A flat 3 mm cover closes the wiring chamber of a motor that is hosed down and runs at about 105 C, and this piece keeps the water out between them. The chamber's rim is about 3.5 mm wide and follows a 113 mm square whose corners are cut back by 18.5 mm with a 9 mm root radius; measured from the middle of the square, four M3 screws lie on a 105 mm circle at 45 degrees, each in a round 7 mm boss whose tapped hole opens to 3.6 mm at the rim. The screws are the only clamping, the cover settles 1.2 mm from the rim, and 3,000 pieces are needed a year.

Four screws have to squeeze the whole rim, including the long stretches between them, so the gasket must be soft. Silicone sheet of 40 Shore A does that and stands 105 C. It is 1.5 mm thick and is pressed to 1.2 mm, a squeeze of 20 per cent.

The outside follows the cover. Inside I use a plain 95 mm circle instead of following the narrow rim. A 3.5 mm frame would be limp and hard to lay straight, while the circle leaves 9 mm at the middle of each side. At the screws it leaves 3.3 mm of rubber toward the chamber and the same toward the outside. Toward the chamber, though, the boss ends 3.5 mm from the screw's middle and its hole takes 1.8 mm of that, so only 1.7 mm of the rubber is squeezed. That is the weak side: water that creeps under a screw's head has only this strip left to pass. It lies close beside the screw, where the cover presses hardest.

A steel-rule die cuts outline, opening and screw holes in one stroke.

The model, in build123d:

```python
"""Cover gasket."""

import math
from build123d import *

BODY_SQUARE = 113
RECESS = 18.5
RECESS_ROOT = 9
BODY_EDGE = 0.8
REAR_EDGE = 1.5
COVER_SCREW_CIRCLE = 105
COVER_SCREW_HOLE = 3.4
GASKET_THICK = 1.5
GASKET_BORE = 95


def polar(radius, angle):
    return radius * math.cos(math.radians(angle)), radius * math.sin(math.radians(angle))


COVER_SCREWS = [polar(COVER_SCREW_CIRCLE / 2, 45 + 90 * k) for k in range(4)]


def rounded_outline(corners, plane=Plane.XY):
    """A closed sketch through corners (x, y, radius)."""
    with BuildSketch(plane) as outline:
        with BuildLine():
            Polyline(*[corner[:2] for corner in corners], close=True)
        make_face()
        for x, y, radius in corners:
            if radius:
                fillet(outline.vertices().sort_by_distance((x, y, 0))[0], radius)
    return outline.sketch


def body_corners(inset=0.0, edge=BODY_EDGE):
    """The square with its four recessed corners, counter-clockwise."""
    half, ear = BODY_SQUARE / 2 - inset, BODY_SQUARE / 2 - RECESS - inset
    quarter, corners = [(half, ear, edge), (ear, ear, RECESS_ROOT + inset), (ear, half, edge)], []
    for _ in range(4):
        corners += quarter
        quarter = [(-y, x, radius) for x, y, radius in quarter]
    return corners


COVER_OUTLINE = body_corners(edge=REAR_EDGE)

with BuildPart() as gasket:
    with BuildSketch():
        add(rounded_outline(COVER_OUTLINE))
        Circle(GASKET_BORE / 2, mode=Mode.SUBTRACT)
        with Locations(*COVER_SCREWS):
            Circle(COVER_SCREW_HOLE / 2, mode=Mode.SUBTRACT)
    extrude(amount=GASKET_THICK)

result = gasket.part
```
